Four cross members tie the two side members of a mobile robot's chassis together. One piece should serve all four places.

- The side members are 40 mm square steel tubes, 360 mm apart between their inner faces. Top faces must be level.
- An equipment shelf lies on two of the four. It is held from above by M5 screws, 160 mm to each side of the middle; there is no access from below.
- Under two of them hangs a lug for the rear axle's pivot, at mid length and 11.5 mm off the member's centre line. It pushes up with 800 N.
- The chassis is coated as a whole. Indoor use.
- 400 a year.

The lug pushes off centre, so the member is twisted as well as bent, and a closed section suits that better than a channel. I take 40 x 40 x 3 square tube in S235, the height of the side members, sawn to 360 mm and welded between them. At mid length 800 N gives 800 × 360 / 4 = 72 N m, about 15 MPa.

A 3 mm wall is thin for an M5 thread and nobody can reach a nut inside, so the shelf's screws go into blind rivet nuts, set after coating. Their 7 mm holes lie 160 mm from the middle and are countersunk 1.5 mm, so that the heads sit flush and the shelf lies flat.

All four tubes get the holes. It keeps them one piece, and the holes let hot gas out while the ends are welded shut.

The part in CadQuery (millimetres):

```python
"""Cross tube."""

import cadquery as cq

TUBE, TUBE_WALL, TUBE_R = 40, 3, 5
RIVET_NUT, RIVET_HEAD = 7, 1.5  # hole for an M5 thread; depth of the countersunk head
FRAME_Y = 200
SHELF_SCREWS_Y = (-160, 160)

LENGTH = 2 * FRAME_Y - TUBE
BORE = TUBE - 2 * TUBE_WALL

bore = cq.Workplane("XY").box(LENGTH, BORE, BORE).edges("|X").fillet(TUBE_R - TUBE_WALL)

result = (
    cq.Workplane("XY")
    .box(LENGTH, TUBE, TUBE)
    .edges("|X")
    .fillet(TUBE_R)
    .cut(bore)
    .faces(">Z")
    .workplane(origin=(0, 0, TUBE / 2))
    .pushPoints([(y, 0) for y in SHELF_SCREWS_Y])
    .cskHole(RIVET_NUT, RIVET_NUT + 2 * RIVET_HEAD, 90, depth=TUBE_WALL + 1)
)
```
